Twisting a floor jack's handle opens its release valve through two gears, and this is the one on the valve stem. The stem is 10 mm thick with flats 7.3 mm apart, ends in an M6 stud, and makes one turn, rising 1 mm, while the handle's gear turns 257 degrees. That gear has 14 teeth, 3 mm thick in the axial direction and 5.4 mm wide at its 28 mm pitch radius, with tips at 32 mm. Its axis is 48 mm from the stem's, and it tilts up to 65 degrees about a horizontal line through the pitch point. The drive is by hand, in dirt and damp, and must engage at any tilt; a few degrees of lost motion don't matter. Quantity: 20,000 a year.

One turn for 257 degrees of a 14-tooth gear means 10 teeth, with a pitch radius of 20 mm. Ordinary involute teeth would jam when the other gear tilts, so these are coarse, thin pegs on a plate only 3 mm thick. They are 5.4 mm wide at the pitch circle and narrow to 2.4 mm at the tip.

The pitch is 12.6 mm, which leaves about 1.8 mm of backlash, or 5 degrees at the stem. The roots lie at 14.6 mm, 1.4 mm clear of the other gear's tips.

The hole has flats 7.5 mm apart, so it slips over the stem and needs no key; a nut on the stud holds it.

Such loose teeth need no cutting. The gear is pierced and blanked in one stroke from 16MnCr5, then case hardened 0.3 mm deep, because the teeth touch at their edges when tilted. Zinc keeps off rust.

The model, in CadQuery:

```python
"""Driven gear."""

from math import cos, hypot, radians, sin
import cadquery as cq

PLAY = 0.1  # between stem and hole, on the radius
STEM_D = 10
MODULE = 4
DRIVEN_TEETH = 10
GEAR_T = 3
GEAR_FLATS = 7.5
TOOTH = [(-5.5, 2.7), (0, 2.7), (4, 1.2)]  # height over the pitch circle, half thickness: thin, to mesh at any tilt


def turned(x, z, angle):
    """A point of the gear's outline, turned by an angle in degrees about the axis."""
    a = radians(angle)
    return x * cos(a) - z * sin(a), x * sin(a) + z * cos(a)


teeth = DRIVEN_TEETH

pitch = MODULE * teeth / 2
tooth = [(pitch + h, -w) for h, w in TOOTH] + [(pitch + h, w) for h, w in TOOTH[::-1]]
radii = (1.5, 4, 1)  # root, flank, tip

gear = (
    cq.Workplane("XY")
    .polyline([turned(*p, 360 * k / teeth) for k in range(teeth) for p in tooth])
    .close()
    .extrude(GEAR_T)
)
for (h, w), r in zip(TOOTH, radii):
    reach = hypot(pitch + h, w)  # of these corners from the axis
    gear = (
        gear.edges("|Z")
        .filter(lambda e: abs(hypot(e.Center().x, e.Center().y) - reach) < 0.01)
        .fillet(r)
    )

bore = (
    cq.Workplane("XY")
    .circle(STEM_D / 2 + PLAY)
    .extrude(GEAR_T)
    .intersect(cq.Workplane("XY").rect(2 * STEM_D, GEAR_FLATS).extrude(GEAR_T))
)

result = gear.cut(bore)
```
